Design the trailer's right-hand front tower; 30 a year, in spray. Datum: x from the middle, right negative; y rearward from the front axle; z from the ground.

- Spine's side, x -80: rivets at y 100, z 175/210; M6 at y 190/280/370, z 175/204, shared with a gusset outside.
- Tray's underside, z 670: rivets at x -100, y -40/60/300/360. Its rear flange hangs down the bulkhead's face to z 642, y 406 to 408.
- Bulkhead, y 408: rivets at x -100, z 300/405/510/615.
- Servo shelf, inside: M6 at z 457, y -75/-20/35, and at y -87, z 495/575.
- Wishbone brackets, outside: M8 at y ±80, z 612/650.
- Cable clip: rivet at y 100, z 297.

A brake hose crosses at y 235, z 560. Steering rods sweep below z 425 ahead of y 55. The shelf brings up to 2.4 kN sideways, shared with the left tower; the brackets bring 0.7 kN down.

Spine, shelf, brackets, tray and bulkhead all meet one upright plane, so the tower is a single plate with two flanges: 3 mm 5052-H32, laser-cut and folded. One cut places all the side holes, so the wishbone pivots and the servo keep their positions without a jig.

Both flanges turn outboard, because the servo and its shelf fill the inside. They are 32 mm over all, which puts the rivets 20 from the plate with 12 to the edge. Each stops short of the shared corner, so they can be folded without meeting.

Ahead of y = 70 the plate ends at z = 430, above the steering rods; the inner corner there has an R25 to spread the stress. A slot 120 wide and 190 high lets the brake hose through. No clip holds the hose over the 0.8 m or so from brake unit to wheel upright: as the wheel steers and bounces, the hose could chafe through on a bare edge, and one of the two brake circuits would be lost, not just that wheel's brake. So push-on rubber edging for 3 mm sheet goes all round the slot, 0.52 m of it, before the tower is fitted.

The plate is limp against sideways load by itself. It relies on the shelf's screws along two lines, and on tray and bulkhead, to hold it square.

CAD program (CadQuery, mm):

```python
"""Tower right. x = 0 is the plate's inner face, at the brief's x -80; y and z are the brief's."""

import math
import cadquery as cq

SKIN = 2
FLANGE = 30
NOTCH_FRONT = 410
SILL_LOW = 222
RIVET_HOLE = 5.1
BEAM_H = 50
FLOOR_Z = SILL_LOW + BEAM_H
TRAY_Z = 670
THICK = 3
TOWER_CLIP = (100, 297)
SPINE_W = 160
SPINE_H = 80
SPINE_TOP = 234
SPINE_LOW, SPINE_REAR = SPINE_TOP - SPINE_H, NOTCH_FRONT - SKIN
TOWER_FRONT, TOWER_WAIST, SHELF_Z = -125, 70, 430
SHELF_FRONT = -114
SHELF_SCREW_IN = 27
BRACKET_HOLES = (-4, 34)
BALL_W = 20
UPRIGHT_TOP = 562
CROWN_T = 6
POST_LONG = 24
UPPER_Z = UPRIGHT_TOP + CROWN_T + POST_LONG + BALL_W / 2
WISHBONE_RISE = 44
UPPER_YS = (-80, 80)
SERVO_Y = -20
SPINE_RIVETS, GUSSET_BOLTS = [(100, z) for z in (175, 210)], [(y, z) for y in (190, 280, 370) for z in (175, 204)]
SHELF_SCREWS = [(SERVO_Y + y, SHELF_Z + SHELF_SCREW_IN) for y in (-55, 0, 55)] + [(SHELF_FRONT + SHELF_SCREW_IN, z) for z in (495, 575)]
TOWER_TOP_YS, TOWER_REAR_ZS, TOWER_RIVET_X = (-40, 60, 300, 360), (300, 405, 510, 615), SPINE_W / 2 + 20


def holes(part, plane, points, d):
    """Holes in the part, at points of a plane, one sheet deep along the plane's normal."""
    return part.copyWorkplane(plane).pushPoints(points).circle(d / 2).cutBlind(THICK)


def flange(plane, edge, height, t, length):
    """An edge flange on the plate's edge, bent toward +x. Its inside radius is t; height is over all."""
    bend, mid = 2 * t, math.sqrt(0.5)
    return (
        plane.moveTo(0, edge)
        .threePointArc((bend - bend * mid, edge + bend * mid), (bend, edge + bend))
        .lineTo(height, edge + bend)
        .lineTo(height, edge + t)
        .lineTo(bend, edge + t)
        .threePointArc((bend - t * mid, edge + t * mid), (t, edge))
        .close()
        .extrude(length)
    )


UPPER_BRACKET_ZS = [UPPER_Z + WISHBONE_RISE - x for x in BRACKET_HOLES]


def make_tower_left():
    top, rear = TRAY_Z - 2 * THICK, SPINE_REAR - 2 * THICK
    outline = [(TOWER_WAIST, SPINE_LOW + 4), (rear, SPINE_LOW + 4), (rear, top), (TOWER_FRONT, top), (TOWER_FRONT, SHELF_Z), (TOWER_WAIST, SHELF_Z)]
    tower = (
        cq.Workplane("YZ")
        .polyline(outline)
        .close()
        .extrude(THICK)
        .edges("|X and <Z")
        .fillet(4)
        .edges("|X")
        .edges(cq.selectors.NearestToPointSelector((THICK / 2, TOWER_FRONT, SHELF_Z)))
        .fillet(4)
        .edges("|X")
        .edges(cq.selectors.NearestToPointSelector((THICK / 2, TOWER_WAIST, SHELF_Z)))
        .fillet(25)
    )
    # for the brake hose; push-on rubber edging goes all round
    tower = tower.copyWorkplane(cq.Workplane("YZ")).center(235, 510).slot2D(190, 120, 90).cutBlind(THICK)
    tower = holes(tower, cq.Workplane("YZ"), [*SPINE_RIVETS, TOWER_CLIP], RIVET_HOLE)
    tower = holes(tower, cq.Workplane("YZ"), SHELF_SCREWS + GUSSET_BOLTS, 6.6)
    tower = holes(tower, cq.Workplane("YZ"), [(y, z) for y in UPPER_YS for z in UPPER_BRACKET_ZS], 9)

    top_flange = flange(cq.Workplane("XZ", origin=(0, TOWER_FRONT, 0)), top, FLANGE + 2, THICK, -(rear - FLANGE - TOWER_FRONT))
    rear_flange = flange(cq.Workplane("XY", origin=(0, 0, FLOOR_Z)), rear, FLANGE + 2, THICK, top - FLANGE - FLOOR_Z)
    tower = tower.union(top_flange).union(rear_flange)
    tower = holes(tower, cq.Workplane("XY", origin=(0, 0, TRAY_Z - THICK)), [(TOWER_RIVET_X - SPINE_W / 2, y) for y in TOWER_TOP_YS], RIVET_HOLE)
    tower = holes(tower, cq.Workplane("XZ", origin=(0, SPINE_REAR, 0)), [(TOWER_RIVET_X - SPINE_W / 2, z) for z in TOWER_REAR_ZS], RIVET_HOLE)
    return tower


def make_tower_right():
    return make_tower_left().mirror("YZ")


result = make_tower_right()
```
